Eleven thin radiator panels have to be kept at an even pitch while they are welded to their headers, and tied together afterwards against knocks and the transformer's 100 Hz hum.
- The panels are 520 wide and stand at 45 pitch, 450 from first to last.
- Each upright edge is a flat seam of two 1 mm sheets, 10 wide. Oil channels begin behind it and must not be touched.
- The braces cross these edges on both sides of the radiator, at three heights.
- The next radiator's panels are 30 away, and it has braces of its own facing these.
- They live outdoors, from -25 to 40 °C.
- Needed: six a radiator and eight radiators a unit, so 9,600 a year.

I use a notched rod, so that the part which ties the panels is also the gauge that spaces them for welding. Round S235 bar of 12 is sawn to 460 and notched; it needs no bending, and it welds to the seams.

Eleven notches at 45 pitch take the eleven seams. They are 2.2 wide for a seam of 2, which lets the rod push on by hand and still holds the pitch to about 0.2.

Each notch is 6.3 deep, just past the rod's middle. The rod can then sit with its axis on the panels' edges. It reaches 6 over the 10 seam, so 4 remains to the oil channels, and it stands out only 6. With the next radiator's rods doing the same, 18 stays open between them.

At a notch 5.7 of the rod is left. The ends run 5 past the middles of the outer seams, so that the last notches have metal on both sides.

The part in CadQuery (millimetres):

```python
"""Long brace."""

import cadquery as cq

PANEL_PITCH = 45
PANEL_FIRST = 95
SHORT_PANELS = 2
LONG_PANELS = 9
PANEL_XS = [PANEL_FIRST + k * PANEL_PITCH for k in range(SHORT_PANELS + LONG_PANELS)]
BRACE_D = 12
BRACE_OVER = 5
BRACE_NOTCH = (2.2, 6.3)  # wide, deep
panel_xs = PANEL_XS

(width, depth), r = BRACE_NOTCH, BRACE_D / 2
notches = (
    cq.Workplane("XZ")
    .pushPoints([(-r, x - panel_xs[0] + BRACE_OVER) for x in panel_xs])
    .rect(2 * depth, width)
    .extrude(BRACE_D, both=True)
)

result = (
    cq.Workplane("XY")
    .circle(r)
    .extrude(panel_xs[-1] - panel_xs[0] + 2 * BRACE_OVER)
    .cut(notches)
)
```
